- The hand's half of a quick-release wrist; the hand turns in it, and it plugs into the forearm.
- All x values run along the arm's axis toward the elbow, from the back of the hand's base.
- Forearm socket: bore 36, floor at x 18.15 and open to 29 across in the middle, which clears the rear bush's flange, with three slots at 120°, 10.1 wide, from x 5 to 9, with room out to radius 21.9. Each flares by 0.8 at the bore.
- A locking flange, bore 36.4, turns across the slots with its face at x 4.95. It must draw the coupling home.
- Inside: two flanged bushes, 20 outside and 6 long, flanges 26 × 1 with their outer faces at x 4.75 and 18.25.
- Twelve 3 mm balls on a 15 mm radius, at multiples of 15°, press on the front with 13 N each. They must hold 2 Nm against rotation.
- Loads: 880 N thrust with 40 Nm of bending, or 157 N pull.
- Quantity: 200 a year.

Balls click across this piece for years and the socket bears on it, so I take 420 stainless, turned, milled at lugs and detents, then hardened. Only the bush seat and the rear of the spigot are ground, to 19.96 and 35.95. Between the lugs the body is relieved to 35.2, as no wheel reaches there.

Three lugs, 10 wide and 4 thick, reach out to 43 across. Their roots keep the cutter's 1.1 radius, for which the slots flare. A 0.5 chamfer on the front edge lets the locking flange ride up and pull the lugs home.

Recesses 26.6 across and 0.75 deep take the bushes' flanges, which stand 0.25 proud as thrust faces. On the front are 24 cones, 2.2 across, one every 15°, so all twelve balls drop in together. With flanks near 45° they hold 12 × 13 N × 15 mm = 2.3 Nm.

CAD program (CadQuery, mm):

```python
"""Coupling. The hand's half of the quick disconnect: housing of the bushes, ring of detents and bayonet lugs."""

import math
import cadquery as cq

PRESS = 0.02
RUN = 0.05
WRIST_BUSH, WRIST_FLANGE = (18, 20, 6), (26, 1)  # two flanged polymer bushes, good for 80 MPa; 16 kg on the fingers loads them with 18
THRUST_X = (4.75, 18.25)
COUPLING_D, COUPLING_X, LUG_D, LUG_W, LUG_T, LUGS = 36, (5, 18), 43, 10, 4, 3
LUG_ROOT = 1.1
LUG_LEAD_IN = 0.5  # the lock ring rides up it and draws the lugs home
COUPLING_NECK = COUPLING_D - 0.8  # between the lugs; only the ground spigot behind them fits
DETENTS = 24
DETENT_R = 15
DETENT_D = 2.2


def turned(profile):
    """Revolves (diameter, x) points about the x axis."""
    return cq.Workplane("XY").polyline([(x, d / 2) for d, x in profile]).close().revolve(360, (0, 0), (1, 0))


def lug_star():
    plane = cq.Workplane("YZ", origin=(COUPLING_X[0], 0, 0))
    lugs = plane.polarArray(COUPLING_D / 2, 0, 360, LUGS).rect(LUG_W, LUG_W).extrude(LUG_T)
    return (
        plane.circle(COUPLING_NECK / 2).extrude(LUG_T)
        .union(lugs)
        .intersect(plane.circle(LUG_D / 2).extrude(LUG_T))
        .edges("|X")
        .filter(lambda e: math.hypot(e.Center().y, e.Center().z) < COUPLING_D / 2)
        .fillet(LUG_ROOT)
    )


(front, back), seat, recess = COUPLING_X, WRIST_BUSH[1] - 2 * PRESS, WRIST_FLANGE[0] + 0.6
near, far = THRUST_X[0] + WRIST_FLANGE[1], THRUST_X[1] - WRIST_FLANGE[1]

body = turned([(0, front), (COUPLING_NECK, front), (COUPLING_NECK, front + LUG_T + 1.2), (COUPLING_D - RUN, front + LUG_T + 1.2), (COUPLING_D - RUN, back - 1), (COUPLING_D - 2, back), (0, back)])
bore = turned([(0, front), (recess, front), (recess, near), (seat + 1, near), (seat, near + 0.5), (seat, far - 0.5), (seat + 1, far), (recess, far), (recess, back), (0, back)])

cone = cq.Solid.makeCone(DETENT_D / 2, 0, DETENT_D / 2)
detents = (
    cq.Workplane("YZ", origin=(front, 0, 0))
    .polarArray(DETENT_R, 0, 360, DETENTS)
    .eachpoint(lambda loc: cone.moved(loc), useLocalCoordinates=True)
)

coupling = (
    lug_star()
    .union(body)
    .faces("<X").edges().chamfer(LUG_LEAD_IN)
    .cut(bore)
    .cut(detents)
)

result = coupling
```
